Each motor controller on a spraying drone has a status lamp behind a window in the end of its metal case. The window needs a cover that lets the light out to the sides as well as straight ahead.

- The case's end face is 56 mm wide and 27 mm high. Its upright edges are rounded to 3 mm, which leaves a flat 50 mm wide.
- The window is 24 mm wide, centred, and runs from the face's lower edge to 14.5 mm above it.
- The cover is fixed first, then a 1 mm lid that closes the case's open lower side, flush with the end face. Then the case is filled with clear liquid resin, standing on this end.
- It must stay inside the outline of the end face.
- Rain, hosing, sunlight, pesticide and knocks from twigs.
- Eight per aircraft, 160,000 a year.

Light has to leave forward and sideways, so the cover is a shallow clear box and not a flat pane. Polycarbonate is clear and takes knocks, and injection moulding suits 160,000 a year. A plain grade yellows and turns brittle in sunlight, so it has to be a UV-stabilised one. How it stands the farm's pesticides is to be tested.

The foot measures 50 x 25 mm. It takes up the whole width of the flat, as far as the rounded edges, and leaves 1 mm above and below on the end face. The box stands 9 mm proud. Walls and front are 2 mm thick throughout, so it cools evenly and shows no sink marks.

All sides lean 8°, far more than release needs; the slope also turns the side walls a little forward. The outer front edge is rounded to 2.5 mm and the inner one to 1.2 mm. The flat 2 mm rim is glued to the case. At the window's open lower edge the cover stops 1 mm short, and for 24 mm the rim has no seat. A bead of sealant from the cover to the lid has to close that gap before the resin goes in.

The model, in CadQuery:

```python
"""Arm lamp lens. The origin is the middle of its foot, 13.5 mm above the end face's lower edge; x runs up the face, y across it and z outward."""

import cadquery as cq

INSIDE_R = 1.2  # where two walls of a moulding meet

LENS_W, LENS_H, LENS_DEPTH = 50, 25, 9

outline = cq.Sketch().rect(LENS_H, LENS_W).vertices().fillet(5)
lens = (
    cq.Workplane("XY")
    .placeSketch(outline)
    .extrude(LENS_DEPTH, taper=8)
    .faces(">Z")
    .edges()
    .fillet(2.5)
)

hollow_outline = cq.Sketch().rect(LENS_H - 4, LENS_W - 4).vertices().fillet(3)
hollow = (
    cq.Workplane("XY")
    .placeSketch(hollow_outline)
    .extrude(LENS_DEPTH - 2, taper=8)
    .faces(">Z")
    .edges()
    .fillet(INSIDE_R)
)

result = lens.cut(hollow)
```
